An autopilot must be kept from the frame's vibration. It rides on a small carrier plate held up by four rubber balls, and that plate is the part to design.

- Centre of the autopilot is the datum.
- Balls: at (±16, ±22), each with a 6 mm neck for a 2 mm panel. Their heads stand 1.4 mm above it.
- Autopilot case: 44 x 94 mm, about 80 g, stuck down on four foam pads, 14 x 14 x 2 mm, at (±12, ±36).
- Mast posts rise on both sides at y = 0, with 61 mm clear between them.
- Ten a year, dry outdoor use.

With 80 g to carry, stiffness and flatness matter more than strength. A flat plate routed from phenolic laminate gives both, and the balls' necks fix it at 2 mm.

It measures 44 x 90 mm. The width matches the autopilot's case and stays well clear of the posts. The length leaves 2 mm beyond the foam pads, so they are stuck down over their whole area. The four 6 mm ball holes have 3 mm of material to the long edges. The ball heads stand 1.4 mm proud and the pads 2 mm, so the case does not rest on the heads.

A 16 x 44 mm window takes out the middle, where nothing is fastened, and leaves 6.2 mm between its rounded corners and the ball holes. Its corners are rounded to 6 mm and the plate's to 5 mm.

The part in OpenSCAD (millimetres):

```openscad
// Damper plate.

$fn = 96;

DAMPERS = [for (x = [-16, 16], y = [-22, 22]) [x, y]];
DAMPER_NECK = 6;
DAMPER_PLATE = [44, 90, 2];

eps = 0.01;

module rounded(width, height, radius) {
    offset(r = radius)
        square([width - 2 * radius, height - 2 * radius], center = true);
}

module plate() {
    linear_extrude(DAMPER_PLATE[2])
        rounded(DAMPER_PLATE[0], DAMPER_PLATE[1], 5);
}

difference() {
    plate();
    translate([0, 0, -eps])
        linear_extrude(DAMPER_PLATE[2] + 2 * eps)
            rounded(16, 44, 6);
    for (p = DAMPERS)
        translate([p[0], p[1], -eps])
            cylinder(h = DAMPER_PLATE[2] + 2 * eps, r = DAMPER_NECK / 2);
}
```
